Design the rear plug of a small sun sensor. It closes the sensor's case, carries the detector, and lets the whole sensor tilt 2 degrees each way on its bracket. Datum: the case's rear face, plus toward the sun.

- Case: 22 mm bore, 47 mm deep, with a lead-in for an O-ring.
- Bracket: face at -5.5 mm, with a conical seat of 120 degrees, 14 mm across.
- Three M3 aiming screws on a 39 mm circle pull case and bracket together with 750 N in all.
- Detector: a 21 mm round board whose underside lies at +30 mm, two M2 screws 8.3 mm either side of centre. Its 7 x 2.9 mm plug hangs 6.3 mm below it, 2 mm above the axis. An 8 mm notch in the board's lower edge, from 6.5 mm below the axis outward, lets the lead past.
- The cable enters through an 8 mm hole in the case's lower side, at +22.5 mm. Its gland is fitted once the case is on; the gland's nose, 7.95 mm across, reaches 2.5 mm into the bore.

The lead is already plugged in when the case slides on. Stray light must not reflect inside. IP65, -40 to +50 degrees C. 300 a year.

Tilting calls for a ball in the bracket's cone. I turn plug, flange and dome in one piece from 6061, then slot and tap it on the mill. It is painted black against reflections, the plug's end, bore and slot too; only the plug's round outside with its groove, the dome and the two M2 threads are masked to keep their fits.

The dome has a 12 mm radius and touches the cone on a 12 mm circle, inside the 14 mm seat. Its tip is cut flat at 6 mm. The flange, 33 mm across and 2.5 mm thick, carries the case and passes the aiming screws with 1.5 mm to spare. It stands 3 mm off the bracket; 2 degrees of tilt use 0.6 mm of that.

The plug is 21.95 mm across, with a groove for an O-ring of 1.5 mm cord just above the flange. It rises to 30 mm, where the detector is screwed on. A 12 mm bore gives room for the detector's plug. A 9 mm slot, open at the top and to one side, lets the lead lie inside the plug's outline while the case slides over. The gland's nose then enters this slot. A slot only as wide as the case's 8 mm hole would leave the nose 0.025 mm of room on each side and at the slot's floor, which the paint or a small error in height uses up. At 9 mm, with its floor at +18 mm, the slot gives the nose 0.5 mm of room.

The model, in OpenSCAD:

```openscad
// Sensor base. Plugs the case, carries the detector, and rocks on its dome in the bracket. The plugged-in lead lies in the open slot while the case slides on.

$fn = 96;
eps = 0.01;

SCREW_D = 2;
PITCH = 0.4;
THREAD_DEPTH = 4.5;
FIT = 0.05;  // play of a spigot in its bore
LEAD = 0.5;  // lead-in chamfer
THIN_DEPTH = 1.15;
THIN_WIDTH = 2.1;
DOME_R = 12;
DOME_TIP_D = 6;
DOME_SEAT_D = 14;
DOME_SEAT_ANGLE = 120;
SENSOR_GAP = 5.5;
SENSOR_BORE = 22;
GLAND_AT = 22.5;
GLAND_SLOT = 9;  // leaves the gland's nose, 7.95 across, 0.5 of room on each side and below
BASE_D = 33;
BASE_T = 2.5;
BASE_PLUG = 30;
BASE_BORE = 12;
BASE_BORE_FROM = 12;
DOME_SEAT_DEPTH = DOME_SEAT_D / 2 / tan(DOME_SEAT_ANGLE / 2);
DOME_CENTRE = DOME_R / sin(DOME_SEAT_ANGLE / 2) - DOME_SEAT_DEPTH - SENSOR_GAP;
BASE_GROOVE_D = SENSOR_BORE - 2 * THIN_DEPTH;
BASE_GROOVE_AT = 4;
DETECTOR_SCREWS = [[8.3, 0], [-8.3, 0]];

plug = SENSOR_BORE - FIT;
tip = DOME_CENTRE - sqrt(pow(DOME_R, 2) - pow(DOME_TIP_D / 2, 2));
groove = BASE_GROOVE_AT + THIN_WIDTH;

// Arc of the dome, from its flat tip to the flange; angles from straight down
dome_from = asin(DOME_TIP_D / 2 / DOME_R);
dome_to = acos((DOME_CENTRE + BASE_T) / DOME_R);
dome_steps = 24;
dome = [for (i = [0 : dome_steps])
    let (a = dome_from + (dome_to - dome_from) * i / dome_steps)
    [DOME_R * sin(a), DOME_CENTRE - DOME_R * cos(a)]];

module half_section() {
    polygon(concat(
        [[0, tip]],
        dome,
        [
            [BASE_D / 2 - LEAD, -BASE_T],
            [BASE_D / 2, -BASE_T + LEAD],
            [BASE_D / 2, 0],
            [plug / 2, 0],
            [plug / 2, BASE_GROOVE_AT],
            [BASE_GROOVE_D / 2, BASE_GROOVE_AT],
            [BASE_GROOVE_D / 2, groove],
            [plug / 2, groove],
            [plug / 2, BASE_PLUG - LEAD],
            [plug / 2 - LEAD, BASE_PLUG],
            [BASE_BORE / 2, BASE_PLUG],
            [BASE_BORE / 2, BASE_BORE_FROM],
            [0, BASE_BORE_FROM]
        ]
    ));
}

module hole(d, depth) {
    translate([0, 0, -depth])
        cylinder(d = d, h = depth + eps);
}

module tapped(d, pitch, depth) {
    hole(d, depth);
    hole(d - pitch, depth + 1.6 * pitch);
}

difference() {
    rotate_extrude()
        half_section();

    translate([-GLAND_SLOT / 2, -SENSOR_BORE, GLAND_AT - GLAND_SLOT / 2])
        cube([GLAND_SLOT, SENSOR_BORE, BASE_PLUG]);

    for (p = DETECTOR_SCREWS)
        translate([p[0], p[1], BASE_PLUG])
            tapped(SCREW_D, PITCH, THREAD_DEPTH);
}
```
